- Closes the battery opening in the back of a table-top scoreboard used around children: it may open only with a tool.
- Opening: 50 mm wide and 35 mm high, in a flat plastic wall 2.5 mm thick. Positions count from its centre, on the outer face.
- The scoreboard has a boss for one 2.9 mm screw, 22 mm above the centre, with a 2.3 mm pilot.
- The deck is 25 mm below the centre.
- Behind the outer face, 8 mm are free before the battery holder.
- No load beyond fingers prying at it. Taken off a few times a year.
- 5,000 a year, so keep the tool simple.

With one screw given at the top, the bottom edge needs a hold of its own. A hook, 20 mm wide, passes through the opening and reaches 3 mm down behind the sill. It stands 0.2 mm clear of the wall, goes only 4.3 mm deep, and has 0.6 mm of play above the sill. The door is put in about 4 mm high and then drops behind the sill. The door then can't be pried open until the screw is out.

The plate is ABS, 2 mm thick and 56 mm wide, and laps the opening by 3 mm at the sides and foot. At the top it runs on to 26 mm above the centre to take the screw's 3.2 mm hole. Its lower edge stays 4.5 mm above the deck.

A hook behind a plate would normally need a slide in the mould. I cut a notch 22 mm wide in the plate over the hook, so that the tool reaches it from the front and opens straight.

The part in CadQuery (millimetres):

```python
"""Battery door. A hook goes behind the sill of the hatch, and a screw holds the top."""

import cadquery as cq

FIT = 0.2
WALL = 2.5
RIB = 1.6
SMALL_HOLE = 3.2
PLAY = 0.3
HATCH_W = 50
HATCH_H = 35
DOOR_T = 2
DOOR_LAP = 3
DOOR_SCREW = 22
HOOK_W = 20
STANDING = (True, False, False)

foot, sill, behind = -HATCH_H / 2 - DOOR_LAP, 2 * PLAY - HATCH_H / 2, -WALL - FIT

notch = cq.Workplane("XY", origin=(0, foot, 0)).box(HOOK_W + 2, sill - foot, DOOR_T, centered=STANDING)
hook = (
    cq.Workplane("YZ")
    .polyline([(sill, 0), (sill, behind), (foot, behind), (foot + 1, behind - RIB), (sill + RIB, behind - RIB), (sill + DOOR_T, 0)])
    .close()
    .extrude(HOOK_W / 2, both=True)
)
door = (
    cq.Workplane("XY", origin=(0, foot, 0))
    .box(HATCH_W + 2 * DOOR_LAP, DOOR_SCREW + 4 - foot, DOOR_T, centered=STANDING)
    .edges("|Z")
    .fillet(5)
    .cut(notch)
    .union(hook)
    .faces(">Z")
    .workplane(origin=(0, DOOR_SCREW, 0))
    .hole(SMALL_HOLE)
)

result = door
```
